The electronics at the rear of a robot's hip pitch drive need a cover that still lets a technician pull the plug. Measured from the drive's output face, with the drive toward −z, the end shield's back lies at −67; it has a centring step of 79 mm and four M3 screws on 92.5 mm. The driver board's back is at −70.6, with parts up to 5.4 mm high. Its plug is 22 mm wide, lies between 22 and 32 mm from the axis, and comes out with its cable to the side. The drive sits in a 100 mm bore that narrows to 86 mm at −74, and the opposite drive begins just beyond −78. Two go into each robot, 800 a year.

The length is what matters: 78 mm is all there is, and the board's parts end at −76.0. The cap ends at −77.6, and its floor is 1.2 mm thick, which leaves 0.4 mm to the parts. A floor of 1.5 mm, like the wall, would leave only 0.1 mm. That is too little: the board is 1.6 mm thick, give or take 0.16 mm, and a thick one would bring its parts against the floor. I turn the cap from 6061 bar, which holds such a thin floor and the centring bore true in one piece.

The bore of 79 mm fits the shield's step. The wall is 1.5 mm, so the outside is 82 mm and passes the 86 mm bore with 2 mm all round. A 2 mm flange of 99.9 mm carries the four M3, whose heads lie beside the wall and end before the bore narrows.

A milled notch opens floor and wall over the plug. It is 26 mm wide, 2 mm more than the plug on each side, and starts at its inner end, 22 mm from the axis. The flange stays whole, so the rim keeps its shape. The floor also has a 14 mm hole in the middle.

The model, in CadQuery:

```python
"""Large cap. The cover over the driver board, with a notch at which the plug is pulled. With idler set to True the program makes another part, the cap for hip roll and knee, whose thicker floor centres and holds a bearing spigot."""

import cadquery as cq

CLEAR = {2.5: 2.9, 3: 3.4, 4: 4.5, 5: 5.5, 6: 6.6}  # ISO 273 medium
LEAD = 0.4  # lead-in on bores, spigots and shaft ends
SLIDE = 0.1
SEAL_W = 4
SHIELD_T, PAD_T, BOARD_T, BOARD_ROOM = 1.5, 0.5, 1.6, 5.5
CAP_T, CAP_FLANGE, CAP_HOLE, IDLER_FLOOR = 1.5, 2, 14, 3.5
CAP_FLOOR = 1.2  # thinner than the wall, to clear the parts of a thick board
PLUG_LENGTH = 10  # how much of a socket's length is its plug

d = 100  # housing
proud = 1  # output face ahead of the clamp ring
motor = (85, 20, 31, 63, 51, 2.2)  # stator outside, stack, length over windings, stator bore, rotor bore, bare rim
roller = (50, 80, 13, 64.3)  # crossed roller bearing: bore, outside, width, rollers' circle
gear = (80, 13)  # reducer: outside, length ahead of the windings
rear = (92.5, 3)  # bolt circle, screw
cap_d = 82
socket = (20, 22, 5.4, 32, 60)  # with its plug: long, wide, high, radius of the plug's end, peak amps
SPIGOT_D = 18
SPIGOT_PCD = 36.5

body = d - SLIDE
gear_back = -proud - SEAL_W - roller[2] - gear[1]
overhang = (motor[2] - motor[1]) / 2
stack_back = gear_back - 1 - overhang - motor[1]
back = stack_back - overhang - 2.5
cap_seat = back - SHIELD_T
board_z = cap_seat - 1.5 - PAD_T
cap_end = board_z - BOARD_T - BOARD_ROOM - CAP_T

idler = False

face, inner, half = cap_seat, cap_d - 2 * CAP_T, socket[1] / 2 + 2
end, hole, floor = (cap_end + CAP_T - IDLER_FLOOR, SPIGOT_D, IDLER_FLOOR) if idler else (cap_end, CAP_HOLE, CAP_FLOOR)

# Half section of points (diameter, z)
profile = [
    (inner, face - 0.2), (inner + 0.4, face), (body, face), (body, face - CAP_FLANGE),
    (cap_d, face - CAP_FLANGE), (cap_d, end + 1), (cap_d - 2, end),
    (hole + 2 * LEAD, end), (hole, end + LEAD), (hole, end + floor), (inner, end + floor),
]
cap = (
    cq.Workplane("XZ")
    .polyline([(diameter / 2, z) for diameter, z in profile])
    .close()
    .revolve(360, (0, 0, 0), (0, 1, 0))
)

# Clearance holes for the rear screws
screws = (
    cq.Workplane("XY", origin=(0, 0, face - CAP_FLANGE - 0.01))
    .polarArray(rear[0] / 2, 45, 360, 4)
    .circle(CLEAR[rear[1]] / 2)
    .extrude(CAP_FLANGE + 0.02)
)
cap = cap.cut(screws)

# Notch at the plug
notch_start = socket[3] - PLUG_LENGTH
notch = (
    cq.Workplane("XY", origin=((notch_start + d) / 2, 0, end))
    .rect(d - notch_start, 2 * half)
    .extrude(face - CAP_FLANGE - end)
    .edges("|Z")
    .fillet(3.5)
)
cap = cap.cut(notch)

if idler:
    spigot_screws = (
        cq.Workplane("XY", origin=(0, 0, end))
        .polarArray(SPIGOT_PCD / 2, 30, 360, 6)
        .circle(3 / 2)
        .extrude(IDLER_FLOOR)
    )
    cap = cap.cut(spigot_screws)

result = cap
```
